- Spacer between a small gimbal motor and the bracket that carries an action camera; it turns with both.
- Datum: the motor's turning face and axis.
- Motor face: 22.5 mm across, three M2 threads 3.3 mm deep on a 12 mm circle, at 60°, 180° and 300°. The shaft is hollow, with a 2.8 mm bore.
- Camera bracket: flat, 1.9 mm thick, 7 mm from the motor's face, with 2.2 mm holes at the same three places.
- M2 × 12 screws are in stock.
- A 1 mm lead comes out of the shaft and must leave sideways at 0°, in a soft sleeve 3 mm across.
- It turns with about 0.1 kg; torque peaks at 0.03 N m.
- Dry outdoor use, 100 a year.

The lead decides this part: it arrives on the axis and has to leave at the side, between two flat faces. So the hub is a thick ring, turned from aluminium 6061 bar, with the screw holes and the side port drilled in a jig.

It is 7 mm long. An M2 × 12 screw then passes bracket and hub, 8.9 mm together, and enters the motor by 3.1 mm of the 3.3 available.

The bore is 7 mm, wider than the motor's shaft bore, so the lead can turn the corner. It leaves 1.4 mm of metal beside each 2.2 mm screw hole.

The side port is 3 mm across, at mid-length, with 2 mm of metal above and below. At 0° it lies midway between two screws, 60° from each.

The outside tapers from 21.5 mm at the motor to 20 mm at the bracket.

The model, in build123d:

```python
"""Tilt hub."""

from math import cos, radians, sin
from build123d import *

M2_CLEAR = 2.2
GM_ROTOR_CIRCLE = 12
HUB_L, HUB_D, HUB_TIP_D, HUB_BORE, HUB_PORT = 7, 21.5, 20, 7, 3


def polar(radius, angle):
    return radius * cos(radians(angle)), radius * sin(radians(angle))


def half_section(points):
    """A section for a revolve about z, through points (diameter, z)."""
    with BuildSketch(Plane.XZ) as sketch:
        with BuildLine():
            Polyline([(d / 2, z) for d, z in points], close=True)
        make_face()
    return sketch.sketch


GM_ROTOR_HOLES = [polar(GM_ROTOR_CIRCLE / 2, a) for a in (60, 180, 300)]

with BuildPart() as hub:
    revolve(half_section([(HUB_BORE, 0), (HUB_D, 0), (HUB_TIP_D, HUB_L), (HUB_BORE, HUB_L)]), Axis.Z)
    with Locations(GM_ROTOR_HOLES):
        Hole(M2_CLEAR / 2)
    with BuildSketch(Plane.YZ):
        with Locations((0, HUB_L / 2)):
            Circle(HUB_PORT / 2)
    extrude(amount=HUB_D, mode=Mode.SUBTRACT)

result = hub.part
```
